- Joins a hydraulic motor, the bearing cartridge under it and two guide sleeves into one sliding brush head.
- Datum: the motor's axis, x along the cart, y across.
- Motor on top: 63 mm pilot, 5 mm deep; two M8 screws at y = ±40.
- Cartridge below: 63 mm spigot, 9.7 mm high; four M6 threads on a 78 mm circle at 45°. An O-ring between pilot and spigot needs 0.3 mm between their faces.
- Guide sleeves, 30 mm across, pressed in from below at y = ±74.
- On the +x edge a rubber stop with an M6 stud, 10 mm long; on the −x edge an anode with two M6 screws 40 mm apart.
- The head hangs in a well 204 mm long and 200 mm wide, and tilts 10° about y.
- Loads: 50 N m about the axis, and up to 600 N of spring at each sleeve.
- Sea water. 30 a year.

The O-ring decides the thickness: 9.7 + 0.3 + 5 = 15 mm, and it has to be true. The plate is therefore laser-cut from thicker 6061 and faced on both sides. The 63 mm pilot and the two 30 mm sleeve seats are bored in the same set-up as the second face, which keeps the slide square to the motor. It is hard anodised against the sea. The three bores are masked, since a coat 0.05 mm thick would take 0.05 mm off their diameters and spoil the fits. So are the anode's two threads, because it protects the plate only through bare metal.

The outline is 96 mm wide in the middle, for the stop and the anode, and tapers to 36 mm at the tips, 94 mm from the axis. That leaves 6 mm to the well's sides.

Strength is no issue. The springs push up at the sleeves, and the cartridge pulls down on its screws, 46 mm nearer the middle. With 600 N a spring that bends the plate with 28 N m. Beside the 63 mm pilot, where 33 mm of the width is left, it gives about 23 MPa; 6061-T6 yields at 240 MPa. The four cartridge screws are countersunk from above.

CAD program (CadQuery, mm):

```python
"""Motor plate."""

import cadquery as cq

PLATE_BUFFER_STUD = 10
ROD_Y = 74
SLEEVE_SEAT = 30
PLATE_T = 15
PLATE_L = 96
PLATE_END = 60
PLATE_TIP = 36
PLATE_REACH = 94
CARTRIDGE_PCD = 78
DRIVE_ANODE_PITCH = 40
MOTOR_PILOT = 63
MOTOR_BOLTS = 80
PITCH = {6: 1}
CLEAR = {6: 6.6}
SINK_M6 = 13.5


def tapped(size, thread, depth):
    """What the drill and tap take out, along +X from the origin."""
    r = (size - PITCH[size]) / 2
    return (
        cq.Workplane("XY")
        .polyline([(0, 0), (0, size / 2), (thread, size / 2), (thread, r), (depth, r), (depth + 0.6 * r, 0)])
        .close()
        .revolve(360, (0, 0, 0), (1, 0, 0))
    )


quarter = [(PLATE_L / 2, PLATE_END / 2), (PLATE_TIP / 2, PLATE_REACH)]
half = [*[(x, -y) for x, y in quarter[::-1]], *quarter]
plate = (
    cq.Workplane("XY")
    .polyline([*half, *[(-x, -y) for x, y in half]])
    .close()
    .extrude(PLATE_T)
    .edges("|Z")
    .fillet(10)
)

plate = (
    plate.faces(">Z")
    .workplane(origin=(0, 0, 0))
    .tag("top")
    .hole(MOTOR_PILOT)
    .workplaneFromTagged("top")
    .pushPoints([(0, ROD_Y), (0, -ROD_Y)])
    .hole(SLEEVE_SEAT)
    .workplaneFromTagged("top")
    .pushPoints([(0, MOTOR_BOLTS / 2), (0, -MOTOR_BOLTS / 2)])
    .hole(8)
    .workplaneFromTagged("top")
    .polarArray(CARTRIDGE_PCD / 2, 45, 360, 4)
    .cskHole(CLEAR[6], SINK_M6, 90)
)

anode_hole = tapped(6, 15, 15 + 3 * PITCH[6])
for side in (-1, 1):
    plate = plate.cut(anode_hole.translate((-PLATE_L / 2, side * DRIVE_ANODE_PITCH / 2, PLATE_T / 2)))

buffer_hole = tapped(6, PLATE_BUFFER_STUD + 1.5, PLATE_BUFFER_STUD + 3.5)
plate = plate.cut(buffer_hole.rotate((0, 0, 0), (0, 0, 1), 180).translate((PLATE_L / 2, 0, PLATE_T / 2)))

result = plate
```
